This closes the front of a steel rack case behind a mesh door, and holds a radiator. Datum: x from centre, y 0 at your front face, z up from the case's underside, mm.

It fits between walls 434 apart, on a floor at z 1. At y −7 come 3 mm rivets (walls z 38.5, 138.5; floor x ±60, ±180) and M4 ear screws through the walls at z 16, 76, 101, 161, which need threads and carry a 200 N pull.

The radiator, 400 x 122, has three 120 mm fans, 5 mm screws 105 apart. Above it go two 12 mm buttons and two USB sockets 28.4 apart on a bracket with posts 63 apart. The door's catch, on an M4 screw at x 0, z 149, takes 100 N.

A 1 mm lid, underside z 174.5, slides in under a bezel that reaches back to y −13. It shows through the mesh, so black. 3,000 a year.

Air and radiator screws share one panel, so it is mostly slots: 26 x 19 of them, 13 x 3.2 mm, giving about 195 cm² of opening. It is 1.0 mm DC01, turret-punched, with four brake bends and black powder coat. Rivet and nut holes are masked, and so are the two holes for the USB bracket's clinched posts.

Fan screws go through 5.4 mm slots in two rows 105 mm apart. The 24.5 mm ones take the adjacent screws of two neighbouring fans and leave about 2 mm of sideways adjustment. The rows centre on z 81.5, so a 122 mm radiator ends at z 142.5, below the buttons and sockets at z 152.

Flanges 14 mm deep on sides and floor take the rivets, and clinch nuts in the side flanges take the ear screws. The top flange lies at z 174, half a millimetre under the lid. It runs back 15 mm, 2 mm past the bezel, and so leads the lid in.

The sheet round the catch is only 1 mm thick, so the 100 N pull there should be tested.

The model, in CadQuery:

```python
"""Front frame. The origin lies under the middle of the front face."""

import cadquery as cq

T = 1.0                     # sheet; every bend has an inside radius of one thickness
BEND = 2 * T                # from a flange's outer face to the start of its bend
M4_CLEAR = 4.5
RIVET_SINK = (3.2, 5.5, 120)    # 3 mm rivets: hole, then mouth and cone of the countersink in the case's walls and floor; this part has only the hole
CLINCH_HOLE = 5.4           # for a self-clinching nut M4
STUD_HOLE = 4.2             # for a self-clinching standoff or nut M3
SIDES = (-1, 1)
HALF = 218                  # half the width over the walls
INNER = HALF - T
WALL_H = 174.5              # a 1 mm lid on the rims passes 0.5 under the bezel
TUB_L = 450
FRONT_FLANGE = 14
FRONT_H, FRONT_TOP, FRONT_TOP_HALF = WALL_H - 0.5, 15, 195      # the top flange stands out behind the bezel, and leads the lid in
FRONT_Y = TUB_L - 7         # line of its rivets and of the ear screws
FRONT_RIVETS = [(FRONT_Y, z) for z in (38.5, 138.5)]
FRONT_FLOOR_RIVETS = [(x, FRONT_Y) for x in (-180, -60, 60, 180)]
GRILLE_Z, RADIATOR_X, RADIATOR_FAN, RADIATOR_ROWS = 81.5, -13.5, 120, 105
FAN_SLOT, LONG_SLOT, LONG_PITCH = (24.5, 5.4), (19.5, 5.4), 22  # both pass a 5 mm fan screw; a fan slot takes the screws of two neighbours
FAN_SLOTS = [RADIATOR_X + (k - 1.5) * RADIATOR_FAN for k in range(4)]
LONG_SLOTS = [RADIATOR_X + (k // 4 - 1) * RADIATOR_FAN + (k % 4 - 1.5) * LONG_PITCH for k in range(13)]
SHORT_SLOT, SHORT_PITCH, SHORT_COUNT = (13, 3.2), (15.7, 5), (26, 19)
BUTTON_X, BUTTON_Z, BUTTON_D = (168, 189), 152, 12
USB_X = 125
USB_Z = 152
USB_PORT = 14.2
USB_SCREW = 31.5
USB_SHELL = (13.2, 5.8)
KEEPER_Z = 149
RACK_H = 177
MID = RACK_H / 2
EAR_SCREWS = (-72.5, -12.5, 12.5, 72.5)     # they go into clinch nuts in the front frame


def folded(corner, out, depth, length):
    """A flange folded back from the front sheet; the corner is where its outer faces would meet, at mid-length."""
    plane = cq.Plane(origin=corner, xDir=out, normal=cq.Vector(*out).cross(cq.Vector(0, -1, 0)))
    return (
        cq.Workplane(plane)
        .moveTo(-BEND - T, 0)
        .lineTo(-BEND, 0)
        .tangentArcPoint((0, BEND), relative=False)
        .lineTo(0, depth)
        .lineTo(-T, depth)
        .lineTo(-T, BEND)
        .tangentArcPoint((-BEND, T), relative=False)
        .lineTo(-BEND - T, T)
        .close()
        .extrude(length / 2, both=True)
    )


def radiator_rows(columns):
    return [(u, GRILLE_Z + s * RADIATOR_ROWS / 2) for u in columns for s in SIDES]


EAR_HOLES = [(FRONT_Y, MID + z) for z in EAR_SCREWS]
USB_POSTS = [(USB_X + s * USB_SCREW, USB_Z) for s in SIDES]

x, low, high = INNER - BEND, T + BEND, FRONT_H - BEND
middle = (low + high) / 2

frame = cq.Workplane("XZ", origin=(0, 0, middle)).rect(2 * x, high - low).extrude(T)
for s in SIDES:
    frame = frame.union(folded((s * INNER, 0, middle), (s, 0, 0), FRONT_FLANGE, high - low - 2 * T))
frame = frame.union(folded((0, 0, T), (0, 0, -1), FRONT_FLANGE, 2 * (x - T)))
frame = frame.union(folded((0, 0, FRONT_H), (0, 0, 1), FRONT_TOP, 2 * FRONT_TOP_HALF))

wall_holes = (
    cq.Workplane("YZ")
    .pushPoints([(y - TUB_L, z) for y, z in FRONT_RIVETS])
    .circle(RIVET_SINK[0] / 2)
    .pushPoints([(y - TUB_L, z) for y, z in EAR_HOLES])
    .circle(CLINCH_HOLE / 2)
    .extrude(HALF, both=True)
)
floor_holes = (
    cq.Workplane("XY")
    .pushPoints([(u, y - TUB_L) for u, y in FRONT_FLOOR_RIVETS])
    .circle(RIVET_SINK[0] / 2)
    .extrude(low)
)
openings = (
    cq.Workplane("XZ")
    .pushPoints(radiator_rows(FAN_SLOTS))
    .slot2D(*FAN_SLOT)
    .pushPoints(radiator_rows(LONG_SLOTS))
    .slot2D(*LONG_SLOT)
    .pushPoints([(u, BUTTON_Z) for u in BUTTON_X])
    .circle(BUTTON_D / 2 + 0.15)
    .pushPoints([(USB_X + s * USB_PORT, USB_Z) for s in SIDES])
    .rect(USB_SHELL[0] + 0.8, USB_SHELL[1] + 0.8)
    .pushPoints(USB_POSTS)
    .circle(STUD_HOLE / 2)
    .pushPoints([(0, KEEPER_Z)])
    .circle(M4_CLEAR / 2)
    .extrude(T)
)
grille = (
    cq.Workplane("XZ", origin=(0, 0, GRILLE_Z))
    .rarray(*SHORT_PITCH, *SHORT_COUNT)
    .slot2D(*SHORT_SLOT)
    .extrude(T)
)

result = frame.cut(wall_holes).cut(floor_holes).cut(openings).cut(grille)
```
